In a small refrigeration circuit, four thin capillaries branch from one copper feed pipe. The pipe's wall is too thin to hold a capillary by itself, so each branch needs a fitting.

Datum: the feed pipe's axis.
- Feed pipe: 9.52 mm outside, 0.6 mm wall, with a hole drilled in its side at each branch. The fitting slides along it to its place.
- Capillary: 2.5 mm outside, leaving at right angles to the pipe.
- Joints are torch brazed, with a gap of about 0.1 mm on the diameter and at least 9 mm of socket for the capillary.
- Pressure: 25.5 bar at most, with some vibration.
- A foam-lined panel runs parallel to the pipe, 11 mm from its axis. The capillary leans 9° towards it.

There are four in each machine and 600 machines a year, so 2,400.

A drilled block does all this. I saw it from 14 mm square C360 brass, which drills cleanly and brazes to copper. At 2,400 a year, a saw and a drill jig need no special tooling, and tumbling takes off the burrs.

A 9.6 mm hole runs through for the feed pipe, leaving 2.2 mm of brass on each side. A 2.6 mm hole meets it at right angles for the capillary. Both are stock drill sizes and give the brazing gap.

The block reaches 15 mm from the pipe's axis, so the capillary's socket is 15 - 4.8 = 10.2 mm long. Pressure pushes on the capillary with only 2.55 × 5.3 = 14 N, so the length is there for the braze and for vibration. On the other side the block ends 7 mm from the axis. Leaning by 9°, its far corner comes about 9 mm towards the panel, inside the 11 mm.

CAD program (FreeCAD, mm):

```python
"""Capillary tee. A block that is brazed over the feed pipe, which runs along x; it gives the capillary a socket."""

import FreeCAD as App
import Part
from FreeCAD import Vector

PIPE = (9.52, 0.6, 20)
CAPILLARY = (2.5, 0.65, 10)
BRAZE_GAP = 0.08
TEE_W = 14
TEE_REACH = 15


def drill_for(d):
    """The stock drill that leaves a tube its gap for brazing."""
    return round((d + BRAZE_GAP) * 20) / 20


block = Part.makeBox(
    TEE_W, TEE_W, TEE_W / 2 + TEE_REACH, Vector(-TEE_W / 2, -TEE_W / 2, -TEE_W / 2)
)
pipe_bore = Part.makeCylinder(
    drill_for(PIPE[0]) / 2, TEE_W + 2, Vector(-TEE_W / 2 - 1, 0, 0), Vector(1, 0, 0)
)
socket = Part.makeCylinder(drill_for(CAPILLARY[0]) / 2, TEE_REACH + 1)

result = block.cut(pipe_bore).cut(socket)
Part.show(result)
```
